This plate is the backbone of a small four-rotor camera drone. Datum: plate centre, x toward the tail, y to the right. 5,000 a year.

- Motors hang below at (±44.55, ±44.55), each on four M2 screws on a 9 mm circle, along x and y, with a 4.5 mm shaft relief. Keep the 76 mm rotor discs as open as possible.
- Each motor lifts up to 2.5 N. A hard landing puts 10 N on a guard's rim, 42 mm beyond the motor axis.
- M2 standoffs below: (-24, 0), (-2, ±24.5), (33, 0).
- Controller below: M2 on a 25.5 to 26.5 mm square; its screws must lie flush under the battery's 2 mm pad, which clears the 1.2 mm heads of the standoffs' screws.
- Rubber dampers with 5.8 mm necks, made to suit the plate: (-37.5, ±21.5), (-16.5, ±21.5), (-16.5, 0).
- A 15 mm strap runs fore and aft round a 70 g battery, passing the plate at x = -9.6 and 25.4.
- Two 2.2 mm battery leads, with no fuse, rise near (26, -15.5) and bend toward the tail.
- Low cost and weight; carbon-fibre sheet is not available.

The loads run from four distant motors to a small centre, so a flat plate with four diagonal arms does the job. Phenolic laminate is light and cheap, and routing needs no part tooling.

At 3 mm thick and 7.35 mm wide, an arm has a section modulus of 11 mm³. The 10 N landing acts 75 mm from a rear arm's root: 750/11 = 68 MPa, against about 100 MPa. Thrust gives only 7.5 MPa. A harder crash breaks an arm; wider arms would cover more of the rotors.

Each motor pad has a lobe round every screw, which leaves 2 mm of material outside the hole. The controller's holes are short slots that cover both patterns, countersunk so that the screws lie flush.

Damper holes are 5.5 mm, 0.3 mm tight on the necks, and chamfered at both ends so that they do not nick the rubber. The strap has two 16.5 x 3.3 mm windows with broken edges. Windows beside the tail let the leads through and save weight. Sharp rims could chafe through the leads' insulation and short the battery, so both windows have the strap windows' 0.3 mm chamfer on both faces.

CAD program (CadQuery, mm):

```python
"""Main plate."""

import math
import cadquery as cq

WHEELBASE = 126
MOTOR_XY = WHEELBASE / 2 * math.cos(math.radians(45))
MAIN_T = 3
M2_CLEAR = 2.2
SUNK_HEAD_D = 4.48
MOTOR_PCD = 9  # 1404 to 1408 motors: four M2 on a 9 mm circle
MOTOR_RELIEF = 4.5
STACK_MIN, STACK_PITCH = 25.5, 26.5  # whoop flight controllers: M2 on a 25.5 to 26.5 mm square
FRONT_POST_X, SIDE_POST_X, SIDE_POST_Y, REAR_POST_X = -24, -2, 24.5, 33
DAMPER_FRONT_X, DAMPER_REAR_X, DAMPER_Y = -37.5, -16.5, 21.5
MOTORS = [(-MOTOR_XY, -MOTOR_XY), (-MOTOR_XY, MOTOR_XY), (MOTOR_XY, MOTOR_XY), (MOTOR_XY, -MOTOR_XY)]
POSTS = [(FRONT_POST_X, 0), (SIDE_POST_X, -SIDE_POST_Y), (SIDE_POST_X, SIDE_POST_Y), (REAR_POST_X, 0)]
DAMPERS = [(x, s * DAMPER_Y) for x in (DAMPER_FRONT_X, DAMPER_REAR_X) for s in (-1, 1)] + [(DAMPER_REAR_X, 0)]
QUARTERS = [(1, 0), (0, 1), (-1, 0), (0, -1)]
MOTOR_HOLES = [(x + a * MOTOR_PCD / 2, y + b * MOTOR_PCD / 2) for x, y in MOTORS for a, b in QUARTERS]
STACK_HOLES = [(math.copysign(STACK_PITCH / 2, x), math.copysign(STACK_PITCH / 2, y)) for x, y in MOTORS]
EDGE_BREAK = 0.3
INSIDE_R = 1.3
EAR, EAR_R = 4.7, 4.6  # round a damper
EAR_IN, EAR_OUT = DAMPER_Y - EAR, DAMPER_Y + EAR
EAR_FRONT = DAMPER_FRONT_X - EAR
PAD_D, PAD_LOBE_D, PAD_BLEND = 13.4, 6.2, 2.5
ARM_WIDE, ARM_NARROW = 3.2, 2  # an arm's edges pass its motor's axis by this much in x and in y
MAIN_HALF = [
    (-27.2, 13, 3), (-22.5, 18.4, INSIDE_R), (-25, 20.4, 2), (-31.8, 20.4, 2), (-35, EAR_IN, 3),
    (EAR_FRONT, EAR_IN, EAR_R), (EAR_FRONT, EAR_OUT, EAR_R), (-32.6, EAR_OUT, 2),
    (-MOTOR_XY - ARM_WIDE, MOTOR_XY - ARM_WIDE, 0), (-MOTOR_XY + ARM_NARROW, MOTOR_XY + ARM_NARROW, 0),
    (-25.3, 29.3, 3), (-3.3, 29.3, 3), (4, 22.5, 4), (16.1, 22.5, 8),
    (MOTOR_XY - ARM_WIDE, MOTOR_XY + ARM_WIDE, 0), (MOTOR_XY + ARM_NARROW, MOTOR_XY - ARM_NARROW, 0),
    (28.6, 24.6, 1.5), (35, 8.5, 2), (42, 8.5, 2.2), (42, 3.6, 2), (38, 1.8, 2),
]
BRACE_WINDOW = [(26.6, 23, INSIDE_R), (21, 17, 3), (22.3, 13, 2), (32.4, 8.3, INSIDE_R)]
NOSE_WINDOW = [(-24, 6.5, INSIDE_R), (-21.8, 16, INSIDE_R), (-16.3, 11.5, INSIDE_R)]
BATTERY_X, STRAP_SPAN, STRAP_WAY = 7.9, 35, (3.3, 16.5)  # the battery lies across the deck, under a 15 mm strap that runs fore and aft
STRAP_WINDOWS = [(BATTERY_X - STRAP_SPAN / 2, *STRAP_WAY), (BATTERY_X + STRAP_SPAN / 2, *STRAP_WAY)]  # x, length, width
DECK_WINDOW = (BATTERY_X, 14.5, 9.6)
STRAP_SLOT_W = 2.5
STRAP_SLOTS = [(0, 16.5, 17), (-1.5, 12, 14)]  # x, y, length; the outer pair takes a 15 mm strap
ACCESSORY_HOLES = [(-20, 26.7), (-13.4, 26.2), (-7, 26.2)]  # M2, for the owner's own mounts
DAMPER_HOLE = 5.5


def outline(corners):
    """A closed wire in the XY plane from its corners (x, y, radius)."""
    path = cq.Workplane("XY")
    points = [cq.Vector(x, y, 0) for x, y, _ in corners]
    for i, (x, y, r) in enumerate(corners):
        corner = points[i]
        back = (points[i - 1] - corner).normalized()
        ahead = (points[(i + 1) % len(points)] - corner).normalized()
        half_angle = back.getAngle(ahead) / 2
        reach = r / math.tan(half_angle)
        start, end = corner + back * reach, corner + ahead * reach
        path = path.lineTo(start.x, start.y) if i else path.moveTo(start.x, start.y)
        if r:
            middle = corner + (back + ahead).normalized() * (r / math.sin(half_angle) - r)
            path = path.threePointArc((middle.x, middle.y), (end.x, end.y))
    return path.close()


def flipped(corners):
    return [(x, -y, r) for x, y, r in reversed(corners)]


def both_sides(points):
    return [(x, s * y) for x, y in points for s in (-1, 1)]


def near(point, centres, distance):
    return any(math.dist(point, c) < distance for c in centres)


def main_plate_rim():
    """The plate's outer wire, with the motor pads blended into the arms."""
    blank = outline(MAIN_HALF + flipped(MAIN_HALF)).extrude(MAIN_T)
    blank = blank.union(cq.Workplane("XY").pushPoints(MOTORS).circle(PAD_D / 2).extrude(MAIN_T))
    for angle in (0, 90):
        lobes = cq.Workplane("XY").pushPoints(MOTORS).slot2D(MOTOR_PCD + PAD_LOBE_D, PAD_LOBE_D, angle).extrude(MAIN_T)
        blank = blank.union(lobes)
    rim = blank.faces("<Z").val().outerWire()
    return rim.fillet2D(PAD_BLEND, [v for v in rim.Vertices() if near((v.X, v.Y), MOTORS, PAD_D)])


def deck_window(x, length, width):
    return cq.Workplane("XY").box(length, width, 3 * MAIN_T).edges("|Z").fillet(INSIDE_R).translate((x, 0, 0))


plate = cq.Workplane("XY").add(main_plate_rim()).toPending().extrude(MAIN_T)

# the strap's two windows and the two beside the tail, where the battery leads rise
for window in STRAP_WINDOWS:
    plate = plate.cut(deck_window(*window))
for window in (BRACE_WINDOW, flipped(BRACE_WINDOW)):
    plate = plate.cut(outline(window).extrude(MAIN_T))

# each damper hole has a lead-in at both ends, so that no edge nicks the damper that is pulled through
plate = plate.pushPoints(DAMPERS).circle(DAMPER_HOLE / 2).cutBlind(MAIN_T)
plate = plate.faces("|Z").edges().chamfer(EDGE_BREAK)

# the stack screws lie flush under the battery
for x, y in STACK_HOLES:
    middle = (1 + STACK_MIN / STACK_PITCH) / 2
    length = math.hypot(STACK_PITCH - STACK_MIN, STACK_PITCH - STACK_MIN) / 2 + M2_CLEAR
    plate = (
        plate.pushPoints([(x * middle, y * middle)])
        .slot2D(length, M2_CLEAR, math.degrees(math.atan2(y, x)))
        .cutBlind(MAIN_T)
    )
plate = (
    plate.faces(">Z").edges()
    .filter(lambda e: near((e.Center().x, e.Center().y), STACK_HOLES, M2_CLEAR))
    .chamfer((SUNK_HEAD_D - M2_CLEAR) / 2)
)

for window in (NOSE_WINDOW, flipped(NOSE_WINDOW)):
    plate = plate.cut(outline(window).extrude(MAIN_T))
plate = plate.cut(deck_window(*DECK_WINDOW))
for x, y, length in STRAP_SLOTS:
    plate = plate.pushPoints(both_sides([(x, y)])).slot2D(length, STRAP_SLOT_W).cutBlind(MAIN_T)

plate = plate.pushPoints(MOTORS).circle(MOTOR_RELIEF / 2).cutBlind(MAIN_T)
plate = (
    plate.pushPoints(MOTOR_HOLES + POSTS + both_sides(ACCESSORY_HOLES))
    .circle(M2_CLEAR / 2)
    .cutBlind(MAIN_T)
)

result = plate
```
